- Each tool has a bar at front and rear that slides out and carries two guide wheels.
- Datum: the axis of the tool's leg, midway between the front and rear guides; distances run outward along the bar.
- Guides: two steel plates, 10 thick, inner faces at 110 and 160, each with a 26 x 26 window.
- A hand-tightened M6 screw presses on the bar from above at 140.
- Wheels: 66 diameter, one on each side, on a common 10 mm axle, at 216 when pushed in.
- Travel: 300, with a positive stop at both ends.
- Load: 200 N across the bar at the wheels.
- Its weight counts against the payload.
- 120 a year.

Weight decides the material: a 25 mm square bar 420 long weighs 0.7 kg in aluminium and 2.1 in steel. The square section leaves 1 mm of play in the windows and stops the wheels from turning over. Left unpainted, it keeps that clearance.

Fully out, the axle stands 346 mm beyond the outer guide. There 200 N x 346 mm / 2,604 mm3 gives 27 MPa, and the bar bends by about 1.4 mm, its stretch between the guides included, on top of its play in the guides.

The length follows from the travel. Pushed in, the bar's tail lies 190 mm behind the leg's axis, so after 300 mm it has just reached the inner guide. Two M5 threads in the tail hold a cap that stops it there. An M5 thread underneath, 364 from the tail, takes a screw whose head stops the inward stroke. The bar is sawn, drilled 10.2 for the axle and tapped.

The model, in CadQuery:

```python
"""Slider. The origin is the middle of its tail's end face, 190 behind the leg's axis when pushed in; x runs outward and z up."""

import cadquery as cq

PITCH = {3: 0.5, 4: 0.7, 5: 0.8, 6: 1, 8: 1.25, 10: 1.5, 12: 1.75, 16: 2, 20: 2.5}
SOCKET_HEAD = {3: 5.5, 4: 7, 5: 8.5, 6: 10, 8: 13, 10: 16, 12: 18}
SLIDER_GUIDES = (110, 160)
GUIDE_T = 10
SLIDER_W = 25
SLIDER_L = 420
SLIDER_TAIL = 190
AXLE_IN = 14
CAP_SCREWS = (-6, 6)
SLIDER_STOP = SLIDER_TAIL + SLIDER_GUIDES[1] + GUIDE_T + SOCKET_HEAD[5] / 2


def tapped(d, depth):
    """A blind tapped hole down from z = 0, with the drill's point."""
    core = d - PITCH[d]
    drilled = depth + 3 * PITCH[d]
    return (
        cq.Workplane("XZ")
        .polyline(
            [
                (0, 0),
                (d / 2, 0),
                (d / 2, -depth),
                (core / 2, -depth),
                (core / 2, -drilled),
                (0, -drilled - 0.3 * core),
            ]
        )
        .close()
        .revolve(360, (0, 0), (0, 1))
    )


slider = (
    cq.Workplane("XY")
    .box(SLIDER_L, SLIDER_W, SLIDER_W, centered=(False, True, True))
    .edges("|X")
    .fillet(1)
)

axle = (
    cq.Workplane("XZ", origin=(SLIDER_L - AXLE_IN, 0, 0))
    .circle(10.2 / 2)
    .extrude(SLIDER_W, both=True)
)
slider = slider.cut(axle)

screw = tapped(5, 9)
for z in CAP_SCREWS:
    slider = slider.cut(screw.rotate((0, 0, 0), (0, 1, 0), -90).translate((0, 0, z)))
slider = slider.cut(
    screw.rotate((0, 0, 0), (1, 0, 0), 180).translate((SLIDER_STOP, 0, -SLIDER_W / 2))
)

result = slider
```
